- Cross member between a crane trolley's side plates, from which half of the net drum's frame hangs.
- Datum: the tube's axis and the trolley's middle.
- Side plates: inner faces at ±122 mm, each 15 mm thick with a 42 mm hole on the axis.
- A 30 mm stay bolt runs through on the axis. Washers of 72 mm on the plates' outer faces pull the plates together.
- A 20 mm thick hanger plate, 230 mm long where it meets this piece, is welded below, its top edge 27.5 mm under the axis.
- Worst load: 20 kN downward at one end.
- Turning about the axis is prevented elsewhere.
- Damp and salt.
- 40 a year.

The stay bolt should clamp and not carry, so the load goes from tube to plates through spigots. Each is 41.85 mm in diameter for the 42 mm hole. It is 13 mm long in a 15 mm plate, so the washer presses on the plate and not on the tube's end.

The body is 55 mm in diameter and 244 mm long. Its shoulders set the plates' distance, and its underside meets the hanger plate. The weld covers almost the whole length, so the body hardly bends.

A 31 mm bore clears the bolt and leaves 621 mm² in each spigot: 20 kN gives 32 MPa of mean shear. On the plate's hole it presses with about 40 MPa, over the 12 mm that the end's chamfer leaves. The piece starts as thick-walled S355 tube, which welds well, and only the ends are turned.

The part in OpenSCAD (millimetres):

```openscad
// Hanger tube, along z from one side plate's inner face; the trolley's middle is at z = 122.

$fn = 96;

EDGE = 1;  // chamfer of turned edges, the lead-in of every seat
PLATE_T = 15;
PLATE_Y = 137;
PLATE_GAP = 2 * (PLATE_Y - PLATE_T);
HANGER_TUBE = [55, 31];  // outside and bore diameter
HANGER_SPIGOT = [42, 13];  // diameter, length
HANGER_SPIGOT_PLAY = 0.15;

HANGER_END = [HANGER_SPIGOT[0] - HANGER_SPIGOT_PLAY, HANGER_SPIGOT[1]];
eps = 0.01;

// A turned bar from z = 0 up, with both end edges chamfered.
module turned(d, length, edge = EDGE) {
    r = d / 2;
    rotate_extrude()
        polygon([
            [0, 0], [r - edge, 0], [r, edge],
            [r, length - edge], [r - edge, length], [0, length]
        ]);
}

difference() {
    union() {
        turned(HANGER_TUBE[0], PLATE_GAP);

        // the spigots, one at each end
        translate([0, 0, -HANGER_END[1]])
            turned(HANGER_END[0], PLATE_GAP + 2 * HANGER_END[1]);
    }

    // bore
    translate([0, 0, -HANGER_END[1] - eps])
        cylinder(d = HANGER_TUBE[1], h = PLATE_GAP + 2 * HANGER_END[1] + 2 * eps);
}
```
